An upright motor shaft shakes a finishing machine by means of unbalanced weights, and the user sets the strength by turning this one against its neighbour. It sits on a plain shaft end of 15.875 mm diameter that also has an unused keyway. Two equal weights share the 32 mm between the shaft's shoulder and a retaining clip. Both turn in a round guard of 71 mm inside radius. The unbalance must be 21 kg mm, to match the neighbour and cancel it half a turn away. At 1,725 rpm that pulls with 680 N. The motor's peak torque is 4.5 N m, and the setting must not slip. It is adjusted at any angle from 0 to 180°, with a hand tool from the side. The surroundings are damp. One machine uses one, 500 a year.

Any angle must hold, so a key is out and I use a slit clamp. Half the 32 mm gives a 16 mm plate. A half disc of 65 mm radius has 2/3 x 65³ x 16 x 7.85e-6 = 23 kg mm; the clamp's ear, hole and slit take off about 2. It leaves 6 mm to the guard.

The 2 mm slit runs from the ear past the 15.9 mm bore to a 9 mm hole near the rim. The 15.5 mm of steel beyond that hole is the hinge. An M8 screw, 15 mm behind the shaft's axis, passes one half of the ear and is tapped into the other, with its head facing sideways for a key. At 12 N m it pulls with 7.5 kN and holds about 20 N m on the shaft, over four times the motor's peak.

The outline is plasma cut from S355 plate; faces and bore are machined, then it is drilled, tapped, slit and zinc plated.

The part in build123d (millimetres):

```python
"""Fan weight. It sets the amplitude: in line with the lower weight it doubles that unbalance, and fanned half a turn away it cancels it."""

import functools
from build123d import *

WEIGHT_R, WEIGHT_T, WEIGHT_BORE, WEIGHT_CORNER_R, WEIGHT_ROOT_R, WEIGHT_CHAMFER = 65, 16, 15.9, 4, 7, 0.5  # two on each end, so that the bearings share the load
EAR_L, EAR_W, SLIT_W, CLAMP_X, CLAMP_SEAT_D, CLAMP_SEAT_H = 24, 48, 2, -15, 14, 1
RELIEF_X, RELIEF_D = 45, 9  # the slit runs on past the bore and ends in this hole
CLEAR = {4: 4.5, 8: 9, 12: 12.5, 16: 16.5}
EAR_IN_WEIGHT = Pos(CLAMP_X, EAR_W / 2, WEIGHT_T / 2) * Rot(-90, 0, 0)


def weight_outline():
    with BuildSketch() as plan:
        Circle(WEIGHT_R)
        split(bisect_by=Plane.YZ)
        Rectangle(EAR_L, EAR_W, align=(Align.MAX, Align.CENTER))
        fillet(plan.vertices().group_by(Axis.X)[0], WEIGHT_CORNER_R)
        tip, *roots, other_tip = plan.vertices().filter_by_position(Axis.X, -1, 1).sort_by(Axis.Y)
        fillet(roots, WEIGHT_ROOT_R)
        fillet([tip, other_tip], WEIGHT_CORNER_R)
    return plan.sketch


@functools.cache
def weight():
    """A slit half disc whose halves hinge at its rim: M8 through one ear, tapped in the other. 12 N m on the screw holds 20 N m on the shaft."""
    with BuildPart() as part:
        extrude(weight_outline(), amount=WEIGHT_T)
        Hole(WEIGHT_BORE / 2)
        chamfer(part.edges(Select.LAST).filter_by(GeomType.CIRCLE), WEIGHT_CHAMFER)
        with Locations(EAR_IN_WEIGHT):
            CounterBoreHole(CLEAR[8] / 2, CLAMP_SEAT_D / 2, CLAMP_SEAT_H, EAR_W / 2)
            Hole(4)
        with Locations((RELIEF_X, 0)):
            Hole(RELIEF_D / 2)
            Box(RELIEF_X + EAR_L, SLIT_W, WEIGHT_T, align=(Align.MAX, Align.CENTER, Align.MIN), mode=Mode.SUBTRACT)
    return part.part


with BuildPart() as part:
    add(weight())

result = part.part
```
